Hang a standard servo under a robot's deck so that it can turn the head. One a year.

Datum is the robot's central axis, x forward. Four standoffs, 10 mm long and threaded M3, come down from the deck at x −42 and 64, y ±24 mm. The servo's output points up, on x = 10. Its case is 40 × 20 mm, centred on x = 0, and passes up through the part. The mounting ears bear from below, with holes at x ±24, y ±5 mm.

The head weighs 0.19 kg and rests on the output. Stall torque is 0.54 N m. The servo must come out downward. From the part's underside it reaches 14.5 mm up, to the tip of its output, and 31 mm down; a fixed shelf lies 37 mm down.

The loads are small: a head's weight, and 0.54 N m of twist. Two screws at opposite corners of the servo are 49 mm apart and see 0.54 / 0.049 = 11 N each, so only two of the four ear holes are used.

That lets the part be a flat plate of 3 mm plywood, laser-cut, with no bends. It measures 118 × 60 mm, which puts 6 mm of wood around the centre of each standoff screw, and its corners are rounded to 6 mm.

The window is 40.6 × 20.6 mm, 0.3 mm clear of the case all round. A 4 mm wide slot runs 1.5 mm past both ends of it. All six screw holes are 3.4 mm.

The servo can't come out while the plate hangs in the robot: it needs 14.5 mm downward, and the shelf leaves 37 − 31 = 6 mm. So the plate comes out with it. Take off the head and the servo's horn, unplug the lead, undo the four screws in the deck, lower the plate until the output is clear of the deck, and draw it out forward under the raised chest panel. The servo then comes out of the plate downward.

The part in CadQuery (millimetres):

```python
"""Neck plate."""

import cadquery as cq

CLEAR = {2: 2.4, 3: 3.4, 4: 4.5}
NECK_PLATE_T, NECK_LEGS = 3, [(x, y) for x in (-42, 64) for y in (-24, 24)]
SERVO_X = (-30, 10)
SERVO_W = 20
EAR_HOLES = [(x, y) for x in (-34, 14) for y in (-5, 5)]  # 48 x 10
SERVO_NUB = (1.5, 3.6, 3)
NECK_X = 10
SERVO_MID = sum(SERVO_X) / 2
NECK_EAR_HOLES = [EAR_HOLES[0], EAR_HOLES[-1]]


def servo_window(depth):
    """Lets the case through; the origin is the middle of the case.

    The slot would pass the lead's outlet on the end of the case; here that stays below the plate, and the slot is idle.
    """
    length = SERVO_X[1] - SERVO_X[0] + 0.6
    return (
        cq.Workplane("XY")
        .rect(length, SERVO_W + 0.6)
        .extrude(depth)
        .union(
            cq.Workplane("XY")
            .rect(length + 2 * SERVO_NUB[0], SERVO_NUB[1] + 0.4)
            .extrude(depth)
        )
    )


def make_neck_plate():
    """Hangs the neck servo under the deck."""
    (x0, y0), (x1, y1) = NECK_LEGS[0], NECK_LEGS[-1]
    return (
        cq.Workplane("XY")
        .center((x0 + x1) / 2, 0)
        .rect(x1 - x0 + 12, y1 - y0 + 12)
        .extrude(NECK_PLATE_T)
        .edges("|Z")
        .fillet(6)
        .cut(servo_window(NECK_PLATE_T).translate((NECK_X + SERVO_MID, 0, 0)))
        .faces(">Z")
        .workplane(origin=(0, 0, 0))
        .pushPoints(NECK_LEGS + [(NECK_X + x, y) for x, y in NECK_EAR_HOLES])
        .hole(CLEAR[3])
    )


result = make_neck_plate()
```
